Design a servo's output: gear, shaft and horn spline (25 teeth, 5.9 mm, 3 mm screw), 30,000 a year. In mm from its underside, a 6×10×2.5 bearing on a fixed spigot enters from below and must be held by its outer ring; a second has its 6 bore at 9.3 to 11.8, a 6×1 O-ring follows in a 7.55 seat, and the casing ends at 13.7, above which the horn needs 3.5 of spline. A 10-tooth pinion (module 0.5, 25°, shift +0.2), 11.0 away, drives it at 3.4:1 between 1.6 and 6.4; a 13.8 wheel on that axis passes above. A 3 mm sensor shaft with 2 mm flats comes up from below to 6.2. Fixed ribs, 6.4 to 8.9 in radius and up to 1.3, face it 107° either side of neutral and must stop it at ±95°. It bears 0.49 N m and 49 N sideways at the spline.

One acetal moulding avoids any joint that 0.49 N m could loosen. The 34-tooth wheel is 4.4 mm wide and carries 58 N at its teeth. It ends 0.4 mm below the passing wheel, and a dish on top keeps the section from getting thick.

Twelve crush ribs in the underside grip the lower bearing's outer ring, and a relief behind it keeps the inner ring free. The upper journal is 5.98 mm, so that bearing slips on. The O-ring runs on a 5.9 mm land, which squeezes its cord by about a sixth.

A 24° tab on the hub meets the ribs at ±95°. The sensor's flats enter a socket with four small ribs that take out the play.

The horn screw's hole is 2.4 mm and stops 1.9 mm above the socket, so the shaft stays solid between them. Round the screw, the spline's core sees about 18 MPa of shear at stall.

The part in build123d (millimetres):

```python
"""Output gear. Gear, shaft and spline in one; the stop tab points along +x."""

from math import acos, cos, pi, radians, sin, tan
from build123d import *

DRAFT = 0.5
EDGE_R, LEAD_IN = 0.2, 0.3
ROOT_R = 0.3  # inside corners
SLIP = 0.01
FIT = 0.025
PLAY = 0.05
CRUSH, CRUSH_R = 0.04, 0.3  # a crush rib stands so far into the part that it grips
DECK_UNDER_Z = -0.7
WHEEL_4 = (0.5, 34, -0.2, 25)
DEDENDUM = {20: 1.25, 25: 1.2}  # in modules, by pressure angle
THINNING = 0.015  # each tooth is so much thinner; with the play of the bores, the output has 0.9 degrees of backlash


def tip_r(gear):
    return gear[0] * (gear[1] / 2 + 1 + gear[2])


OUTPUT_Z, HUB_D, HUB_H = 2.3, 12.2, 1.6
WHEEL_4_T, DISH_D, DISH_DEPTH, DISH_SLOPE = 4.4, 13.4, 1.2, 15
NECK_D, NECK_H, OUTPUT_H = 6.8, 9.1, 17.5
SPLINE_TEETH, SPLINE_D, SPLINE_ROOT_D, SPLINE_H, SPLINE_BEVEL = 25, 5.9, 5.4, 3.5, 35  # standard 25T servo horn spline
HORN_HOLE_D, HORN_MOUTH, HORN_HOLE_DEPTH = 2.4, 0.45, 9.0  # for a 3 mm horn screw
TAB_R, TAB_ANGLE = 8.5, 24
BEARING_BORE, BEARING_D, BEARING_W = 6.0, 10.0, 2.5  # MR106, the open type
JOURNAL_D = BEARING_BORE - 2 * SLIP  # each bearing is pressed by its outer ring and slips on by its inner ring
BEARING_RELIEF_D = 8.8
BEARING_RELIEF = 0.3
BEARING_RIBS = 12
SEAL_LAND_D = 5.9
POT_SHAFT_D = 3.0
POT_FLATS = 2.0
POT_SHAFT_L = 9.2
POT_RIB_PITCH, POT_CRUSH, POT_GRIP_L = 1.4, 0.025, 0.7  # ribs in the output gear, which slide on the shaft under 8 N
ON_BASE = (Align.CENTER, Align.CENTER, Align.MIN)


def lean(height, angle=DRAFT):
    return abs(height) * tan(radians(angle))


def level(z):
    return Plane.XY.offset(z)


def polar(r, angle):
    return r * cos(angle), r * sin(angle)


def peg(d, root, tip, y=0.0, x=0.0, angle=DRAFT, mode=Mode.ADD):
    """A drafted boss or cored hole: d across at the level tip, wider at the level root."""
    radii = (d / 2 + lean(tip - root, angle), d / 2)
    with Locations((x, y, min(root, tip))):
        if angle:
            Cone(*(radii if tip > root else radii[::-1]), abs(tip - root), align=ON_BASE, mode=mode)
        else:
            Cylinder(d / 2, abs(tip - root), align=ON_BASE, mode=mode)


def mouth(d, z, into, y=0.0, x=0.0, size=LEAD_IN):
    """The lead-in of a hole that opens at the level z and runs up (into = 1) or down (-1)."""
    peg(d, z, z + into * size, y, x, 45, Mode.SUBTRACT)


def sector_outline(inner_r, outer_r, middle, angle):
    with BuildSketch() as outline:
        with BuildLine():
            outer = CenterArc((0, 0), outer_r, middle - angle / 2, angle)
            inner = CenterArc((0, 0), inner_r, middle - angle / 2, angle)
            Line(inner @ 0, outer @ 0)
            Line(inner @ 1, outer @ 1)
        make_face()
    return outline.sketch


def gear_outline(gear):
    """Involute teeth with round roots; the first tooth points along +x."""
    module, teeth, shift, angle = gear
    alpha, pitch_r = radians(angle), module * teeth / 2
    base_r, root_r = pitch_r * cos(alpha), pitch_r + module * (shift - DEDENDUM[angle])
    foot_r = max(base_r, root_r + 0.3 * module)
    at_base = (module * (pi / 2 + 2 * shift * tan(alpha)) - THINNING) / (2 * pitch_r) + tan(alpha) - alpha
    radii = [foot_r + (tip_r(gear) - foot_r) * (k / 4) ** 1.5 for k in range(5)]
    flank = [(r, at_base - tan(acos(base_r / r)) + acos(base_r / r)) for r in radii]
    pitch = 2 * pi / teeth
    edges = []
    for k in range(teeth):
        rising = [polar(r, k * pitch - half) for r, half in flank]
        falling = [polar(r, k * pitch + half) for r, half in reversed(flank)]
        next_foot = polar(foot_r, (k + 1) * pitch - flank[0][1])
        edges += [
            Edge.make_spline(rising),
            Edge.make_line(rising[-1], falling[0]),
            Edge.make_spline(falling),
            Edge.make_three_point_arc(falling[-1], polar(root_r, (k + 0.5) * pitch), next_foot),
        ]
    return Face(Wire(edges))


def spline_outline():
    """25 vee teeth with flat crests and roots."""
    pitch = 2 * pi / SPLINE_TEETH
    tooth = ((SPLINE_ROOT_D, -0.4), (SPLINE_D, -0.12), (SPLINE_D, 0.12), (SPLINE_ROOT_D, 0.4))
    return Face(Wire.make_polygon([polar(d / 2, (k + share) * pitch) for k in range(SPLINE_TEETH) for d, share in tooth]))


def flats_outline(play=0.0):
    with BuildSketch() as outline:
        Circle(POT_SHAFT_D / 2 + 2 * play)
        Rectangle(2 * POT_SHAFT_D, POT_FLATS + 2 * play, mode=Mode.INTERSECT)
    return outline.sketch


def bearing_seat_outline():
    """A bore whose crush ribs grip a bearing's outer ring."""
    with BuildSketch() as outline:
        Circle(BEARING_D / 2 + FIT)
        with PolarLocations(BEARING_D / 2 - CRUSH + CRUSH_R, BEARING_RIBS):
            Circle(CRUSH_R, mode=Mode.SUBTRACT)
    return outline.sketch


def edges_at(builder, z):
    return builder.edges().filter_by(lambda e: all(abs((e @ t).Z - z) < 1e-4 for t in (0, 0.5, 1)))


wheel_top, journal_top = HUB_H + WHEEL_4_T, OUTPUT_H - SPLINE_H
shaft_tip = DECK_UNDER_Z + POT_SHAFT_L - OUTPUT_Z
ribs_from, socket_top = shaft_tip - LEAD_IN - POT_GRIP_L, shaft_tip + 2 * EDGE_R
with BuildPart() as gear:
    with BuildSketch(level(HUB_H)):
        add(gear_outline(WHEEL_4))
    extrude(amount=WHEEL_4_T)
    peg(DISH_D, wheel_top, wheel_top - DISH_DEPTH, angle=DISH_SLOPE, mode=Mode.SUBTRACT)

    # Neck, journal, land for the O-ring and spline
    peg(NECK_D, wheel_top - DISH_DEPTH, NECK_H)
    fillet(edges_at(gear, wheel_top - DISH_DEPTH), 2 * ROOT_R)
    peg(JOURNAL_D, NECK_H, NECK_H + BEARING_W, angle=0.0)
    peg(SEAL_LAND_D, NECK_H + BEARING_W, journal_top)
    chamfer(edges_at(gear, journal_top), LEAD_IN / 2)
    with BuildPart():
        with BuildSketch(level(journal_top - LEAD_IN)):
            add(spline_outline())
        extrude(amount=SPLINE_H + LEAD_IN, taper=DRAFT)
        peg(SPLINE_ROOT_D - 2 * LEAD_IN, 0, OUTPUT_H, angle=SPLINE_BEVEL, mode=Mode.INTERSECT)
    peg(HORN_HOLE_D - 2 * lean(HORN_HOLE_DEPTH), OUTPUT_H, OUTPUT_H - HORN_HOLE_DEPTH, mode=Mode.SUBTRACT)
    mouth(HORN_HOLE_D - EDGE_R, OUTPUT_H, -1, size=HORN_MOUTH)

    # Hub with the stop tab and the lower bearing's ribbed seat
    with BuildSketch():
        Circle(HUB_D / 2)
        add(sector_outline(BEARING_D / 2, TAB_R, 0, TAB_ANGLE))
    extrude(amount=HUB_H)
    extrude(bearing_seat_outline(), amount=BEARING_W, mode=Mode.SUBTRACT)
    Cylinder(BEARING_RELIEF_D / 2, BEARING_W + BEARING_RELIEF, align=ON_BASE, mode=Mode.SUBTRACT)
    mouth(BEARING_D - 3 * CRUSH, 0, 1)

    # Socket that slips over the potentiometer's flats
    extrude(flats_outline(PLAY), amount=socket_top, mode=Mode.SUBTRACT)
    with Locations((0, 0, ribs_from)):
        with GridLocations(POT_RIB_PITCH, POT_FLATS + 2 * (CRUSH_R - POT_CRUSH), 2, 2):
            Cylinder(CRUSH_R, socket_top - ribs_from, align=ON_BASE)
    with BuildSketch(level(BEARING_W + BEARING_RELIEF)):
        add(flats_outline(LEAD_IN))
    extrude(amount=2 * LEAD_IN, taper=45, mode=Mode.SUBTRACT)

result = gear.part
```
